- Holds a water probe behind a small ROV, 300 vehicles a year.
- Datum: a point on the probe's axis; x level toward the vehicle, y left, z up. The probe's axis points along (−0.21, 0.69, 0.69).
- The probe is a plain 22 mm cylinder, free to be gripped from 8 to 35 mm above the datum, along its axis.
- A guard tube shares that axis. Its spigot, 26.5 mm across and 16 long, points up from a shoulder 9 mm below the datum, and has to be held too.
- Vehicle: the flat underside of a plastic plate at z 50. M4 screws come down through it at x 180 and 208, y 6. Their nuts can't be reached with a spanner.
- A knock of 60 N downward at the probe.
- Submerged in fresh or sea water; it must not trap air.

The probe leans two ways while the plate is level, so the arm joins two skewed interfaces. Printing it in PA12 powder makes that shape in one piece, without a mould.

A 44 mm long collar, slit on one side, has a 22.1 mm bore for the probe and a 26.6 mm counterbore for the guard's spigot. Three M3 screws through its wings close it on both at once.

The bar is 20 × 24 mm with 2.5 mm walls. Where its hollow ends, the knock bends it with 60 × 119 = 7.1 N m. Across the tilted section that is about 9 MPa, modest for PA12. Two 5 mm holes drain powder after printing and let water in.

At the plate the bar runs into a pad 80 × 30 mm and 17 thick, which spreads the prying. The nearer M4 takes about 320 N. Hexagonal pockets in its underside keep the nuts from turning.

The model, in CadQuery:

```python
"""Outrigger arm. A slit collar that grips probe and guard, a hollow bar, and a pad whose pockets keep the nuts from turning.

Own frame: the origin is the brief's datum, but x runs up the bar and z up the probe's axis. OUTRIGGER places it in the vehicle.
"""

import math
import cadquery as cq

AXIS_Z = 104  # height of the vehicle's pressure tube; this, TOP_Z (the plate's underside) and PROBE_AT (the datum) are in the vehicle's frame
CLEAR = {2: 2.4, 2.5: 2.9, 3: 3.4, 4: 4.5, 5: 5.5}  # ISO 273 clearance holes
HOOP_H = 60
TOP_Z = AXIS_Z + HOOP_H
PROBE_AT = (-298, -34, 114)
ARM_HEADING, ARM_SLOPE, PROBE_ROLL = 27, 17, -44
ARM_Y, ARM_Z, ARM_START, ARM_L = (-5, 15), (-9, 15), 28, 180
ARM_CORE, ARM_WALL, ARM_DRAIN_D = (32, 124), 2.5, 5  # the hollow sheds its powder and floods through two holes
PAD_L, PAD_W, PAD_T, PAD_END, PAD_OFFSET, PAD_NUT = 80, 30, 17, 10, 6, (7.4, 5.5)
PAD_SCREWS = (180, 208)  # along the arm's heading from the probe
PROBE_D = 22
HOLDER_TOP = 35
CLAMP_L = 44
HOLDER_D = 33
WING_REACH, WING_T, WING_Z, SLIT = 27, 4.5, (-9, 24), 1
WING_SCREW_X, WING_SCREW_Z = 21, (-4, 3, 10)
GUARD_SPIGOT_D = 26.5
GUARD_SPIGOT_L = 16


def polar(r, angle, z=0):
    return cq.Vector(r * math.cos(math.radians(angle)), r * math.sin(math.radians(angle)), z)


def rod(d, start, length, way=(0, 0, 1)):
    return cq.Workplane(cq.Plane(origin=start, normal=way)).circle(d / 2).extrude(length)


def sink(d, head, start, way=(0, 0, -1)):
    """A 90 degree countersink."""
    return cq.Workplane(obj=cq.Solid.makeCone(head / 2, d / 2, (head - d) / 2, cq.Vector(start), cq.Vector(way)))


def block(x, y, z):
    return cq.Workplane("XY").box(x[1] - x[0], y[1] - y[0], z[1] - z[0], centered=False).translate((x[0], y[0], z[0]))


def hexagon(across_flats, plane, points):
    return cq.Workplane(plane).pushPoints(points).polygon(6, across_flats / math.cos(math.radians(30)))


def turn(axis, angle):
    return cq.Location(cq.Vector(0, 0, 0), cq.Vector(axis), angle)


PAD_HOLES = [(cq.Vector(PROBE_AT) + polar(s, ARM_HEADING) + polar(PAD_OFFSET, ARM_HEADING + 90)).toTuple()[:2] for s in PAD_SCREWS]
OUTRIGGER = cq.Location(cq.Vector(PROBE_AT)) * turn((0, 0, 1), ARM_HEADING) * turn((0, 1, 0), -ARM_SLOPE) * turn((1, 0, 0), PROBE_ROLL)
WING_OUT, COLLAR_FOOT = SLIT / 2 + WING_T, HOLDER_TOP - CLAMP_L

core = block(
    ARM_CORE,
    (ARM_Y[0] + ARM_WALL, ARM_Y[1] - ARM_WALL),
    (ARM_Z[0] + ARM_WALL, ARM_Z[1] - ARM_WALL),
).edges("|X").fillet(ARM_WALL)

part = (
    block((0, ARM_L), ARM_Y, ARM_Z)
    .edges("|X")
    .chamfer(1)
    .cut(block((0, ARM_START), (ARM_Y[0], 0), ARM_Z))
    .cut(core)
    .cut(rod(ARM_DRAIN_D, (ARM_CORE[0] + ARM_DRAIN_D, ARM_Y[1], sum(ARM_Z) / 2), ARM_WALL, (0, -1, 0)))
    .cut(rod(ARM_DRAIN_D, (ARM_CORE[1] - ARM_DRAIN_D, sum(ARM_Y) / 2, ARM_Z[1]), ARM_WALL, (0, 0, -1)))
    .union(rod(HOLDER_D, (0, 0, COLLAR_FOOT), CLAMP_L))
    .union(block((0, WING_REACH), (-WING_OUT, WING_OUT), WING_Z))
    .cut(rod(PROBE_D + 0.1, (0, 0, COLLAR_FOOT), CLAMP_L))
    .cut(rod(GUARD_SPIGOT_D + 0.1, (0, 0, COLLAR_FOOT), GUARD_SPIGOT_L + 0.5))
    .cut(sink(PROBE_D, PROBE_D + 1.5, (0, 0, HOLDER_TOP)))
    .cut(block((0, ARM_START), (-SLIT / 2, SLIT / 2), (COLLAR_FOOT, HOLDER_TOP)))
)
for z in WING_SCREW_Z:
    part = part.cut(rod(CLEAR[3], (WING_SCREW_X, -WING_OUT, z), WING_OUT + ARM_Y[1], (0, 1, 0)))

under_plate = cq.Plane(OUTRIGGER.inverse * cq.Location(cq.Vector(*PAD_HOLES[-1], TOP_Z)) * turn((0, 0, 1), ARM_HEADING))
screws = [(s - PAD_SCREWS[-1], 0) for s in PAD_SCREWS]
pad = cq.Workplane(under_plate).center(PAD_END - PAD_L / 2, 0).slot2D(PAD_L, PAD_W).extrude(-PAD_T)
above = cq.Workplane(under_plate).center(PAD_W / 2 - PAD_L, 0).rect(2 * PAD_L + PAD_W, 2 * PAD_W).extrude(PAD_W)
screw_holes = cq.Workplane(under_plate).pushPoints(screws).circle(CLEAR[4] / 2).extrude(-PAD_T)
pad_foot = cq.Plane(under_plate.toWorldCoords((0, 0, -PAD_T)), under_plate.xDir, under_plate.zDir)
nut_pockets = hexagon(PAD_NUT[0], pad_foot, screws).extrude(PAD_NUT[1])

result = part.union(pad).cut(above).cut(screw_holes).cut(nut_pockets)
```
